Under the shelves of a dry-storage chamber, a well 73 × 85 mm holds cold fins and a small fan. It needs a cover that keeps fingers and dropped parts out, carries the fan and lets air circulate down and up again. Measured from the well's centre, two 2.9 mm screws hold it at 47.5 mm either way along the long side. The fan is 40 mm square and 10 mm deep, hangs below with its axis 14 mm to the right, and has a 37.4 mm bore and M3 screws on a 32 mm square. Air returns on the left of the fan. Damp air and frost lie beneath, and the top is wiped with detergent. One per cabinet; 1,000 a year.

A flat cover with many slots is quick to laser-cut, and stainless steel bears the damp without paint. The sheet is 1 mm thick, 80 × 106 mm, so it overlaps the well all round and reaches both screws.

All slots are 4.5 mm wide, too narrow for a finger. Six of them, 21 to 36 mm long, follow the fan's round bore. Nine slots of 20 mm on the left let the air out.

The two groups have nearly the same open area, about 775 and 771 mm². The fan's hub covers part of the first, so the way out is not the tighter one. The return slots begin beyond the fan's frame, which would otherwise cover them.

The fan hangs on four 3.4 mm holes in the same sheet, so cover and fan lift together, as far as the fan's leads allow, when the two outer screws are undone.

The part in CadQuery (millimetres):

```python
"""Guard.

In plan the origin is the cabinet's: the well's centre lies at (WELL_X, DRYER_Y) = (-33.6, 150).
X points right, Y along the well's long side, and the sheet's underside is at z = 0.
"""

import math
import cadquery as cq

SHEET = 1
M3_CLEAR = 3.4
WALL = 3
SINK_X = 20
DRYER_Y = 150
PELTIER_T = 4.6
BLOCK_H = 16
COLD_BASE = 5
COLD_FIN_H = 15
POCKET_DEEP = 1
BLOCK_Z = PELTIER_T - POCKET_DEEP
COLD_Z = BLOCK_Z + BLOCK_H
SEAL_GAP = 2
WALL_Z = COLD_Z - SEAL_GAP - WALL
WELL_W = 72
WELL_L = 84
WELL_X = SINK_X - WALL_Z - WALL - WELL_W / 2
DRAIN_X = SINK_X - COLD_Z - COLD_BASE - COLD_FIN_H  # the fan's axis, over the tips of the cold fins
GUARD_SCREWS = [(WELL_X, DRYER_Y + s * 47.5) for s in (-1, 1)]
STIR_PITCH = 32
STIR_BORE = 37.4
STIR_SCREWS = [(DRAIN_X + s * STIR_PITCH / 2, DRYER_Y + t * STIR_PITCH / 2) for s in (-1, 1) for t in (-1, 1)]

guard = (
    cq.Workplane("XY")
    .center(WELL_X, DRYER_Y)
    .rect(WELL_W + 8, WELL_L + 22)
    .extrude(SHEET)
    .edges("|Z")
    .fillet(5)
    .faces(">Z")
    .workplane(origin=(0, 0, 0))
    .pushPoints(GUARD_SCREWS + STIR_SCREWS)
    .hole(M3_CLEAR)
)
for y in range(-15, 16, 6):
    guard = (
        guard.faces(">Z")
        .workplane(origin=(DRAIN_X, DRYER_Y + y, 0))
        .slot2D(round(math.sqrt(STIR_BORE**2 - 4 * y**2)) - 1, 4.5)
        .cutThruAll()
    )
guard = (
    guard.faces(">Z")
    .workplane(origin=(WELL_X - WELL_W / 2 + 12, DRYER_Y, 0))
    .rarray(1, 8, 1, 9)
    .slot2D(20, 4.5)
    .cutThruAll()
)

result = guard
```
